Inside a ball head, a wedge turns a side screw's push into lift. It slides on a flat, the datum, in a 24 mm bore. Above it, a cup's underside slopes at 30 degrees and crosses the bore's axis 8 mm up, highest on the screw's side. The screw's axis is 5.5 mm up. It ends in a dog 4.7 mm across and 1.8 mm long on a 3 mm neck 2.5 mm long; when locked, the dog's end face is 6.7 mm from the bore's axis.

The screw pushes with 1,100 N and must also pull the wedge back with 75 N if grit holds it. From locked, the wedge needs 1.3 mm of travel back and at least as much forward for wear. It is fitted from below, after the screw. Make 1,500 a year.

To be pushed and pulled by a screw that still turns, the wedge has a T-slot: 6 mm wide and 2 mm deep behind a 3.2 mm mouth. The dog has 0.2 mm of end play in it. The slot runs the full height, so the wedge slips over the dog from below, and it also stops the wedge turning in the bore.

The body is 21 mm across. In the 24 mm bore that gives 1.3 mm back to the wall and 1.7 mm forward. Its top matches the cup's 30 degrees and still leaves 2 mm of height at the thin end.

The dog's 4.3 mm end face presses on the slot's floor with 1,100 N / 14.5 mm² = 76 MPa while turning. The wedge is 7075-T6, hard anodised and greased to resist wear there. The blank is turned; slot and ramp are then milled.

The part in CadQuery (millimetres):

```python
"""Wedge. Its T-slot slides over the lock screw's dog, which pushes it, pulls it back and keys it to the housing."""

from math import radians, tan
import cadquery as cq

EDGE = 0.3
SOLE_Z = 6.5
BORE_D, RAMP_Z = 24, 14.5
RAMP_ANGLE, WEDGE_D = 30, 21
WEDGE_TRAVEL = 1.3  # back to the wall of the bore; it has as much again forward, for tolerance and wear
TEE_W, TEE_H, TEE_NECK_W, TEE_DEPTH = 6, 2, 3.2, 4  # T-slot for the lock screw's dog
RAMP = tan(radians(RAMP_ANGLE))
WEDGE_Y = WEDGE_TRAVEL - (BORE_D - WEDGE_D) / 2
WEDGE_H = RAMP_Z - SOLE_Z - RAMP * WEDGE_Y  # at its centre
DOG_Y = TEE_DEPTH - WEDGE_D / 2

above_ramp = (
    cq.Workplane("YZ")
    .polyline([
        (-WEDGE_D, WEDGE_H + RAMP * WEDGE_D),
        (WEDGE_D, WEDGE_H - RAMP * WEDGE_D),
        (WEDGE_D, WEDGE_H + RAMP * WEDGE_D),
    ])
    .close()
    .extrude(WEDGE_D, both=True)
)

tee = (
    cq.Workplane("XY", origin=(0, DOG_Y - TEE_H / 2, 0))
    .rect(TEE_W, TEE_H)
    .extrude(2 * WEDGE_H)
)
neck = (
    cq.Workplane("XY", origin=(0, DOG_Y - WEDGE_D / 2, 0))
    .rect(TEE_NECK_W, WEDGE_D)
    .extrude(2 * WEDGE_H)
)

wedge = (
    cq.Workplane("XY")
    .circle(WEDGE_D / 2)
    .extrude(2 * WEDGE_H)
    .faces("<Z")
    .edges()
    .chamfer(EDGE)
    .cut(above_ramp)
    .cut(tee.union(neck))
)

result = wedge
```
